- Carrying handle for a drone's drop-in battery of 8.3 kg, swapped many times a day with thick gloves.
- Datum: centre of the battery's flat top, x along it, z up.
- Two 4.2 mm tapping screws go down into the lid at x = ±152, y = 0.
- Under the grip the lid has a hollow, 170 x 52 mm and 16 mm deep. Fingers need 30 mm of height.
- Other raised details on the lid start at y = ±26.
- At each end a latch hooks over the lid, as far in as x = ±183, from y = -22.5 to -1.5.
- Load: a sharp upward pull at 3 g, 244 N, in the middle.
- Sun, rain, chemicals.
- 20,000 a year.

The hollow gives 16 mm, so a grip with its underside 17 mm above the lid would leave 33 mm beneath it. But gloved fingers couldn't get in there: the hollow's edge lies only 8.5 mm out from the grip's side, so the way in would be √(8.5² + 17²) = 19 mm, 11 mm short of the 30 mm they need. The grip's underside is therefore 30 mm above the lid. That makes the way in √(8.5² + 30²) = 31 mm, and leaves 46 mm beneath the grip. The pockets in the slopes are drawn in at both bends to keep flanges of about 2.7 mm: with a plain corner at the upper bend, only 1 mm would be left over them.

I mould it in PA6-GF30. A solid grip, 35 mm wide and 11 mm high, would sink and cool slowly, so pockets from both sides leave a 3 mm web between flanges of about 2.7 mm, with cross ribs. With 244 N spread over a hand's width the middle sees 15.8 N m on 621 mm³, or 25 MPa, even if the screws give no stiffness; if they hold the ends rigid, about 30 MPa appears at the screws instead. Both are well within the damp material's strength.

The ends slope down to feet, 8 mm thick and 58 mm long, that reach past the screws and so resist tipping. The mould parts along the middle plane. The screw holes lie across its pull and are drilled.

The model, in CadQuery:

```python
"""Battery handle. x and y are as in the brief, but z = 0 lies 690 below the battery's flat top."""

import cadquery as cq

DRAFT = 0.6
CLEARANCE = {3: 3.4, 4: 4.5, 5: 5.5, 6: 6.6, 8: 8.4}
BATTERY_TOP = 690
HANDLE_SCREWS = [(152, 0), (-152, 0)]


def both_sides(half):
    """An outline that is symmetric about x = 0, from its right half."""
    return half + [(-p[0], *p[1:]) for p in half[::-1] if p[0]]


def outline(points):
    """A sketch through points (x, y, corner radius)."""
    spots = [(x, y) for x, y, r in points]
    sketch = cq.Sketch().polygon(spots + spots[:1])
    for x, y, r in points:
        sketch = sketch.vertices(cq.NearestToPointSelector((x, y, 0))).fillet(r).reset()
    return sketch


def handle_moulding():
    """The grip is 30 above the lid, so that gloved fingers get in past the hollow's edge."""
    z = BATTERY_TOP
    profile = outline(both_sides([(98, z + 30, 10), (124, z, 1), (182, z, 1), (182, z + 8, 3), (134, z + 8, 10), (104, z + 41, 20)]))
    handle = cq.Workplane("XZ").placeSketch(profile).extrude(17.5, taper=DRAFT).mirror("XZ", union=True)

    # pockets from both faces leave a web 3 thick
    windows = (
        cq.Sketch()
        .push([(x, z + 35.5) for x in range(-80, 81, 32)])
        .rect(29.5, 5.6)
        .reset()
        .push([(x, z + 4) for x, y in HANDLE_SCREWS])
        .rect(3.8, 3)
        .reset()
        .push([(168, z + 4), (-168, z + 4)])
        .rect(23, 3)
        .reset()
        .vertices()
        .fillet(1)
        .reset()
    )
    arm = outline([
        (x, y, 0.8)
        for x, y in [(97, z + 32.7), (99.2, z + 32.7), (125.3, z + 2.6), (147.5, z + 2.5), (147.5, z + 5.5), (132, z + 5.6), (106, z + 34.5), (97, z + 38.2)]
    ])
    side = cq.Workplane("XZ", origin=(0, 17.5, 0))
    window_pockets = side.placeSketch(windows).extrude(16, taper=DRAFT)
    arm_pockets = side.placeSketch(arm).extrude(16, taper=DRAFT).mirror("YZ", union=True)
    for pockets in (window_pockets, arm_pockets):
        handle = handle.cut(pockets).cut(pockets.mirror("XZ"))
    return handle


def handle_holes():
    return (
        cq.Workplane("XY", origin=(0, 0, BATTERY_TOP + 8))
        .pushPoints(HANDLE_SCREWS)
        .circle(CLEARANCE[4] / 2)
        .extrude(-10)
    )


result = handle_moulding().cut(handle_holes())
```
